We need 40,000 small tyres a year for the undriven rear wheels of an indoor toy robot. The tyre has to run quietly on desks and hard floors and resist sliding sideways.

Its rim is 14 mm in diameter and 7.5 mm wide. A bead, 15.2 mm across and 2 mm wide, runs round the middle. The wheel's axle lies 10 mm above the floor.

Fixed parts stand 2.3 mm beyond the rim's inner edge and 1.9 mm beyond its outer edge, so the tyre must stay between them. The load is 1 N when rolling at 0.2 m/s and 21 N when a child leans on the robot. Pupils fit the tyre by hand, without adhesive.

Grip, quiet running and a hand fit over a bead all ask for soft rubber. I choose natural rubber, moulded to shape.

The axle height fixes the outside at 20 mm. The width matches the rim at 7.5 mm, which leaves the clearance on both sides untouched. Both edges of the tread are rounded by 1 mm, so the wheel rides over small joints and doesn't dig in when the robot turns.

The bore is 13.6 mm on a 14 mm rim. That is a stretch of 3 %, enough to hold and still easy to pull on by hand. A groove round the middle, 2 mm wide and 0.6 mm deep, takes the bead and holds the tyre against side loads. Under the groove 2.6 mm of rubber is left.

The groove is an undercut, but shallow enough for the tyre to stretch off a one-piece core.

The model, in OpenSCAD:

```openscad
// Idler tyre.

$fn = 96;

IDLER_D = 20;
IDLER_W = 7.5;
IDLER_RIM_D = 14;
BEAD_W = 2;  // a bead round the hub keeps the tyre on
BEAD_H = 0.6;
TYRE_STRETCH = 0.4;
FILLET_R = 1;
eps = 0.01;

// Half profile of the bead round the middle of a rim of this diameter, or its groove in the tyre.
module idler_bead(rim_d) {
    r = rim_d / 2 + BEAD_H;
    c = BEAD_H / 2;
    translate([0, IDLER_W / 2])
        polygon([
            [0, -BEAD_W / 2],
            [r - c, -BEAD_W / 2],
            [r, -BEAD_W / 2 + c],
            [r, BEAD_W / 2 - c],
            [r - c, BEAD_W / 2],
            [0, BEAD_W / 2]
        ]);
}

module tyre() {
    bore_d = IDLER_RIM_D - TYRE_STRETCH;
    rotate_extrude()
        difference() {
            // outer corners rounded
            hull() {
                square([IDLER_D / 2 - FILLET_R, IDLER_W]);
                for (y = [FILLET_R, IDLER_W - FILLET_R])
                    translate([IDLER_D / 2 - FILLET_R, y])
                        circle(FILLET_R);
            }
            translate([-eps, -eps])
                square([bore_d / 2 + eps, IDLER_W + 2 * eps]);
            idler_bead(bore_d);
        }
}

tyre();
```
